Link between the yaw drive and the elbow drive of a robot's arm. The same link serves left and right; 400 a year. Datum: yaw axis at that drive's mounting face; x forward, y left, z up, mm.

- Yaw output: face at z = 1.5, six M4 on a 40 circle, spigot 13.92, 4 mm dowel at x = -17, seal for a 56 mm shaft.
- Fixed round that output: the drive's nose down to z = -2, and the collar that holds it, with a bore of 67, down to z = -4. Beyond radius 34, screw heads and the stop pin's boss reach z = -5.7.
- Elbow drive: axis at x 18.5, z -198; mounting face at y = 23, body 82 across toward -y. Pilot 66.88, six M3 on 75 with button heads, 1.65 high, on the +y side, two 3 mm dowels.
- Forearm: its disc turns beyond y = 29.5.
- Cover over the -y half: M3 at x ±8.9, z -55 and -128.
- Cables come down the yaw axis to the elbow.
- Yaw end stop: a fixed 5 mm pin hangs at radius 38.5, down to z = -12.2. Meet it with 38 N m.
- Bending: up to 75 N m at the top, 38 N m at the elbow.

The arm is a half shell, open toward -y: cables and output screws go in from that side, and the cover closes it. It is milled from a block of 7075, first the boss, then the outside, then the pockets.

At the top a wall of 4.5 mm takes the six output screws. Their heads lie inside the arm, so the pockets below them run open toward the elbow and a long driver reaches them. Four posts of 7 mm in the pocket hold the cover's screws.

At the elbow the shell ends in a flange 4 mm thick, from y = 23 to 27, which leaves 2.5 mm to the forearm's disc. The button heads of the drive's screws clear the disc by 0.85 mm; cap heads, 3 mm high, would foul it. From z = -90 down nothing but these heads stands beyond y = 27.5, so the forearm's root swings clear beside it.

For the stop, a cross hole at z = -8.6 takes a pressed 5 mm pin, which sticks out far enough to meet the fixed one. There 38 N m is 990 N.

CAD program (build123d, mm):

```python
"""Upper arm. The carrying half: bolted to the yaw output above, a flange for the elbow unit below."""

import math
from bisect import bisect
from itertools import accumulate
from types import SimpleNamespace as Sizes
from build123d import *

ELBOW = (18.5, -198)
YAW_STOP = Sizes(pin=5, fixed_long=12, moving_long=16, at=38.5, boss=9, proud=1.7, sunk=0.2, level=-8.6, foot=24.5)  # two pins meet 8 degrees beyond the range
LEAD = 0.4  # lead-in chamfer
CLOSE = 0.02  # by which a bearing's seat is tight, and a journal or dowel slides
PITCH = {2.5: 0.45, 3: 0.5, 4: 0.7, 5: 0.8, 6: 1}
CLEAR = {2.5: 2.9, 3: 3.4, 4: 4.5, 5: 5.5, 6: 6.6}
COUNTERBORE = {2.5: 5.2, 3: 6.2, 4: 8, 5: 10, 6: 11.5}
LIP = 1.5  # from the mounting face to the output face
XT30 = Sizes(wide=20.2, high=5.2, deep=11, axis=5, plug=10, tie=8, window=23, cable=2.9)  # socket with two power pins of 15 A and two bus pins
SMALL = Sizes(
    name="Small", od=82, length=58,
    pilot=67, mount_circle=75, mount_screw=3, mount_count=6, mount_length=25, mount_head="ISO7380", flange=4, mount_dowel=(3, 16), dowel_angle=60,
    boss=56, boss_long=8, seal=62, spigot=14, out_circle=40, out_screw=4, out_length=12, grip=4.5, dowel=4, dowel_at=17, crank_dowel=(4, 10), crank_dowels=(34, 5),
    bearing=(50, 66, 8), close_screw=2.5, close_length=16, close_sunk=3,
    carrier_back=10.5, ring_flange=(11.5, 13.5), ring_back=18, ring_rim=56, room=70, plate=(22.9, 25.9), plate_d=47, plate_hole=24,
    centres=18, post_at=19.2, legs=(15, 23), plate_screw=(3, 8), pin=(4, 20), needles=(7, 10), washer=(10, 0.3),
    ring_module=0.8, ring_teeth=60, pinion_teeth=15, pinion_shift=0.3, sun_module=0.5, wheels=(18.35, 22.55), sun=(17.8, 22.9, 39), spline=13.2,
    web=(26.5, 28), hub=25, ball=(12, 21, 5), ball_name="6801", balls_at=(26.5, 33), snap=(11.4, 14, 1), disc=(39.5, 41), disc_holes=(28, 6, 9), shank=9,
    stator=68, gap=54, rotor_bore=44, stack=(31, 45), end_turn=2.5, phase_at=30, phase_wire=1.4,
    board_at=48.5, board_d=78, board_circle=72.5, socket=XT30, mouth=31, roof=56.3, cap_circle=76.5, cap_screw=2.5, cap_length=8, cap_grip=3,
    band=(25, 40, 72), pad=(-21, 11, 30), sleeve=(6.5, 5.5), journal=8.5, eye=11,
)
ELBOW_FACE = 23
UPPER_ARM_ROWS = ((2.5, -32, 32, -32, 32, 2.2), (55, -26, 27, -25, 25, 2.2), (105, -24, 26, -25, 24.5, 2.4), (140, -23, 33, -35, 30, 3), (175, -26, 62, -37, 38, 4.5), (205, -30, 67, -37, 39, 5), (244, -30, 67, -37, 39, 5))
UPPER_ARM_OUTLINE = ((35, 10, 5), (-35, 10, 5), (*ELBOW, 42), (31, -150, -7), (35, -75, 5))
UPPER_ARM_POCKETS = (  # outline and depth; their upper wall seats the output screws, and they are open toward the elbow for the driver
    (((-26, -3), (-26, -13), (-21, -28), (-19.8, -40), (-19.8, -180), (19.8, -180), (19.8, -40), (21, -28), (26, -13), (26, -3)), 12.5),
    (((-24, -3), (-21, -28), (21, -28), (24, -3)), 14), (((-12, -3), (-12, -40), (12, -40), (12, -3)), 19),
    (((-5.3, -3), (-5.3, -180), (5.3, -180), (5.3, -3)), 22.5), (((-9, -3), (-9, -28), (9, -28), (9, -3)), 24))
UPPER_ARM_SCREWS, UPPER_ARM_POST = ((-8.9, -55), (8.9, -55), (-8.9, -128), (8.9, -128)), 3.5
PLANES = {"X": Plane.YZ, "Y": Plane.XZ, "Z": Plane.XY}
X, Y, Z = Vector(1, 0, 0), Vector(0, 1, 0), Vector(0, 0, 1)
FAR = 500  # through all


def polar(radius, angle):
    return radius * math.cos(math.radians(angle)), radius * math.sin(math.radians(angle))


def bolt_circle(diameter, count, start=None):
    """Evenly spaced points, which straddle the x axis unless a start angle is given."""
    return [polar(diameter / 2, (180 / count if start is None else start) + k * 360 / count) for k in range(count)]


def facing(point, z_dir, x_dir=None):
    return Plane(origin=point, z_dir=z_dir, x_dir=x_dir).location


def disc(radius, at=(0, 0)):
    with BuildSketch() as sketch:
        with Locations(at):
            Circle(radius)
    return sketch.sketch


def box(x0, x1, y0, y1, radius=0):
    with BuildSketch() as sketch:
        with Locations(((x0 + x1) / 2, (y0 + y1) / 2)):
            RectangleRounded(abs(x1 - x0), abs(y1 - y0), radius) if radius else Rectangle(abs(x1 - x0), abs(y1 - y0))
    return sketch.sketch


def upward(sketch):
    return Sketch([face if face.normal_at().Z > 0 else -face for face in sketch.faces()])


def polygon(points, radius=0):
    """A polygon whose corners are rounded by their third number, or all by one radius."""
    with BuildSketch() as sketch:
        Polygon(*[p[:2] for p in points], align=None)
        for p in points:
            if r := p[2] if len(p) > 2 else radius:
                fillet(sketch.vertices().sort_by_distance((*p[:2], 0))[0], r)
    return upward(sketch.sketch)


def belt(circles, inset=0):
    """The outline of arcs and tangents that a belt takes round the circles."""
    circles = [(Vector(x, y), r - inset) for x, y, r in circles]
    normals = []
    for (a, ra), (b, rb) in zip(circles, circles[1:] + circles[:1]):
        normals.append(math.degrees(math.atan2((b - a).Y, (b - a).X) - math.acos((ra - rb) / (b - a).length)))
    with BuildSketch() as sketch:
        with BuildLine():
            for k, (centre, r) in enumerate(circles):
                after, r_after = circles[(k + 1) % len(circles)]
                turn = (normals[k] - normals[k - 1]) % math.copysign(360, r)
                ThreePointArc(*[centre + Vector(polar(r, normals[k - 1] + turn * t)) for t in (0, 0.5, 1)])
                Line(centre + Vector(polar(r, normals[k])), after + Vector(polar(r_after, normals[k])))
        make_face()
    return upward(sketch.sketch)


def milled(sketch, radius):
    """What a cutter of that radius reaches inside the sketch; with a negative radius, what it leaves from outside."""
    return upward(Sketch([Face(face.outer_wire().offset_2d(-radius).offset_2d(radius)) for face in upward(sketch).faces()]))


def pad(sketch, axis, a, b, mode=Mode.ADD, draft=0):
    """Extrudes a sketch along an axis from a to b; with draft it narrows toward b."""
    plane = PLANES[axis]
    way = sum(plane.z_dir)
    return extrude(plane.offset(way * a) * sketch, way * (b - a), dir=plane.z_dir, taper=draft, mode=mode)


def pocket(sketch, axis, a=-FAR, b=FAR):
    pad(sketch, axis, a, b, Mode.SUBTRACT)


def trim(sketch, axis):
    pad(sketch, axis, -FAR, FAR, Mode.INTERSECT)


def chamfered(profile):
    """A profile of (diameter, z), in which a third number chamfers that corner."""
    points = [Vector(p[0] / 2, p[1]) for p in profile]
    outline = []
    for k, p in enumerate(points):
        ends = (points[k - 1], points[(k + 1) % len(points)])
        outline += [p + (q - p).normalized() * profile[k][2] for q in ends] if len(profile[k]) > 2 else [p]
    return [(round(2 * p.X, 6), round(p.Y, 6)) for p in outline]


def turned(profile, at=Location(), mode=Mode.ADD):
    """Revolves a profile about z."""
    return revolve(at * (Plane.XZ * polygon([(d / 2, z) for d, z in chamfered(profile)])), Axis.Z.located(at), mode=mode)


def holes(places, steps):
    """Stepped holes: each step is (diameter, depth), along the z of each place."""
    profile, z = [(0, 0)], 0
    for d, depth in steps:
        profile += [(d, z), (d, depth)]
        z = depth
    with BuildPart() as drill:
        turned([*profile, (0, z)])
    add([place * drill.part for place in places], mode=Mode.SUBTRACT)


def tapped(size, depth):
    """The steps of a blind thread with room under the tap."""
    return [(size, depth), (size - PITCH[size], depth + 3 * PITCH[size])]


def pattern(points, z=0, way=1, frame=Location()):
    """Places on a face square to z, looking along +z or -z."""
    return [frame * Pos(*p, z) * Rot(0 if way > 0 else 180, 0, 0) for p in points]


def across(points, y, way):
    """Places (x, z) on a face square to Y."""
    return [facing((x, y, z), Y * way) for x, z in points]


def section(x, a0, a1, y0, y1, n, mid, side):
    """A superellipse across the body, widest at y = mid; side 1 or -1 gives only the half toward +Y or -Y."""
    middle, half, edges = (a0 + a1) / 2, (a1 - a0) / 2, []
    for high in (y1 - mid, y0 - mid):
        turns = [k * math.pi / 200 for k in range(201)]
        fine = [(x, middle + half * math.copysign(abs(math.cos(t)) ** (2 / n), math.cos(t)), -mid - high * round(math.sin(t), 12) ** (2 / n)) for t in turns]
        run = [0, *accumulate(map(math.dist, fine, fine[1:]))]
        spots = [(bisect(run, s := run[-1] * k / 12) - 1, s) for k in range(1, 12)]
        points = [Vector(fine[i]) + (Vector(fine[i + 1]) - Vector(fine[i])) * ((s - run[i]) / (run[i + 1] - run[i])) for i, s in spots]
        ways = [Z * math.copysign(run[-1] / 12, way * high) for way in (-1, 1)]
        edges.append(Edge.make_spline([Vector(fine[0]), *points, Vector(fine[-1])], ways, parameters=list(range(13)), scale=False))
    return Wire([edges[side < 0], Edge.make_line((x, a0, -mid), (x, a1, -mid))] if side else edges)


def even(rows, count=24):
    """Rows at even steps, on curves that pass through the given ones and never overshoot them."""
    steps = [b[0] - a[0] for a, b in zip(rows, rows[1:])]
    rates = [[(v - u) / h for u, v in zip(a, b)] for a, b, h in zip(rows, rows[1:], steps)]
    slopes = [rates[0], *([2 * p * q / (p + q) if p * q > 0 else 0 for p, q in zip(a, b)] for a, b in zip(rates, rates[1:])), rates[-1]]
    out = []
    for i in range(count):
        s, k = i * sum(steps) / (count - 1), 0
        while k < len(steps) - 1 and s > steps[k]:
            s, k = s - steps[k], k + 1
        t, h = s / steps[k], steps[k]
        out.append([(1 + 2 * t) * (1 - t) ** 2 * a + t * (1 - t) ** 2 * h * p + t * t * (3 - 2 * t) * b + t * t * (t - 1) * h * q
                    for a, b, p, q in zip(rows[k], rows[k + 1], slopes[k], slopes[k + 1])])
    return out


def skin(rows, plane=Plane.XZ, side=0, mid=0, wall=0):
    """The sections to loft a limb through; with a wall, those of the room inside it."""
    return [plane * Face(section(x, a0 + wall, a1 - wall, y0 + wall, y1 - wall, n, mid - side * bool(wall), side)) for x, a0, a1, y0, y1, n in even(rows)]


ELBOW_SEAT = facing((ELBOW[0], ELBOW_FACE, ELBOW[1]), -Y, -X * math.sqrt(3) + Z)
SHOULDER_YAW_OUTPUT = facing((0, 0, 0), Z, X)


def mount_dowels(u, hand=1):
    return bolt_circle(u.mount_circle, 2, hand * u.dowel_angle)


def mount_holes(u, seat):
    """The pilot bore and bolt circle by which a flange holds a unit, and holes for its two dowels in either hand."""
    turned([(0, 0), (u.pilot + 2 * LEAD, 0), (u.pilot, -LEAD), (u.pilot, -u.flange), (0, -u.flange)], seat, Mode.SUBTRACT)
    holes(pattern(bolt_circle(u.mount_circle, u.mount_count), 0, -1, seat), [(CLEAR[u.mount_screw], u.flange)])
    holes(pattern(mount_dowels(u) + mount_dowels(u, -1), 0, -1, seat), [(u.mount_dowel[0] + CLOSE, u.flange)])


def output_boss(u, seat, length):
    """The round boss that goes through a unit's seal and clamps its bearing's inner ring."""
    turned([(0, LIP), (u.boss, LIP, LEAD), (u.boss, LIP - length), (0, LIP - length)], seat)


def crank_dowels(u):
    """They carry a crank's torque and its rod's force without the help of friction."""
    return bolt_circle(u.crank_dowels[0], 3)


def output_holes(u, seat, depth, bore=None, crank=False):
    """Pilot bore, dowel holes and counterbored bolt circle in such a boss."""
    end = LIP - (bore or depth)
    turned([(0, LIP), (u.spigot + 2 * LEAD, LIP), (u.spigot, LIP - LEAD), (u.spigot, end), (0, end)], seat, Mode.SUBTRACT)
    holes(pattern(bolt_circle(u.out_circle, 6), LIP, -1, seat), [(CLEAR[u.out_screw], u.grip), (COUNTERBORE[u.out_screw], depth)])
    if crank:
        holes(pattern(crank_dowels(u), LIP, -1, seat), [(u.crank_dowel[0] + CLOSE, depth)])
    else:
        holes(pattern([(-u.dowel_at, 0)], LIP, -1, seat), [(u.dowel, u.dowel + 1.5)])


DOWN_THE_ARM = Plane((0, 0, 0), x_dir=-Z, z_dir=-Y)


def elbow_room():
    """What the upper arm leaves free for the elbow unit and for the forearm's swing."""
    return disc(SMALL.od / 2 + 0.5, ELBOW) + box(-FAR, FAR, -FAR, ELBOW[1] + 27)


def yaw_stop_pin(y):
    return across([(0, YAW_STOP.level)], y, 1)


u = SMALL
with BuildPart() as arm:
    loft(skin(UPPER_ARM_ROWS, DOWN_THE_ARM, 1))
    trim(belt(UPPER_ARM_OUTLINE), "Y")
    pocket(box(-FAR, FAR, -FAR, -90), "Y", ELBOW_FACE + u.flange + 0.5, FAR)
    pocket(disc(u.od / 2 + 3, ELBOW), "Y", ELBOW_FACE + u.flange, FAR)
    pocket(elbow_room(), "Y", 0, ELBOW_FACE)
    for outline, deep in UPPER_ARM_POCKETS:
        pocket(milled(polygon(outline), 5.2) - [disc(UPPER_ARM_POST, p) for p in UPPER_ARM_SCREWS], "Y", 0, deep)
    output_boss(u, SHOULDER_YAW_OUTPUT, u.grip)
    output_holes(u, SHOULDER_YAW_OUTPUT, u.grip + 1)
    mount_holes(u, ELBOW_SEAT)
    holes(across(UPPER_ARM_SCREWS, 0, 1), tapped(3, 6.5))
    holes(yaw_stop_pin(0), [(YAW_STOP.pin - CLOSE, YAW_STOP.at)])

result = arm.part
```
